A servo motor drives a robot's base through a pinion keyed to its shaft. The pinion has to be held on endways.
- Shaft: 35 mm, with an M10 thread in its end. The pinion stands 1 mm past the shaft.
- Pinion: bore 35 mm, opened to 36 at its mouth; tooth root diameter 53.7 mm. A mating gear runs in the teeth, so they must stay free.
- An M10 countersunk screw, head 22.4 mm, clamps with about 20 kN.
- A gearbox face lies 11 mm beyond the pinion's end and turns relative to it. Nothing may touch it.
- It runs in grease at up to 3,000 rpm.
- 300 are needed a year.

The part must press on the pinion and not on the shaft, and the 1 mm step sees to that. A diameter of 47 mm covers the bore and stays inside the tooth roots. With its 0.5 mm chamfer it bears from 36 to 46 mm, about 610 mm² after the keyway, so 20 kN gives 33 MPa.

At 8 mm thick it leaves 3 mm to the gearbox face. The screw's head sits flush in a countersink 5.7 mm deep, with 2.3 mm of straight 11 mm hole under it. Shear at the head's rim is only 20,000 / (π × 22.4 × 8) = 36 MPa. Bending over the open bore governs: the screw presses at a mean radius of 8.35 mm and the pinion holds at 18 mm, so the moment across a full diameter is 20,000 × (18 − 8.35) / π = 61,400 N mm. The ring outside the countersink has a section modulus of (47 − 22.4) × 8² / 6 = 262 mm³, which gives a mean of 234 MPa. Normalised C45 bar yields at about 305 MPa, so it carries this without hardening. It is round throughout, so it is turned from bar, countersink included.

The model, in OpenSCAD:

```openscad
// Large end washer.

$fn = 96;

EDGE = 0.5;  // lead-in chamfer of turned pieces
CLEAR = 11;  // clearance hole of the M10 end screw
SUNK_HEAD = 22.4;  // ISO 10642: head

d = 47;
thick = 8;
bore = CLEAR / 2;
head = SUNK_HEAD / 2;

module end_washer() {
    rotate_extrude()
        polygon([
            [bore, 0],
            [d / 2 - EDGE, 0],
            [d / 2, EDGE],
            [d / 2, thick - EDGE],
            [d / 2 - EDGE, thick],
            [head, thick],
            [bore, thick - (head - bore)]
        ]);
}

end_washer();
```
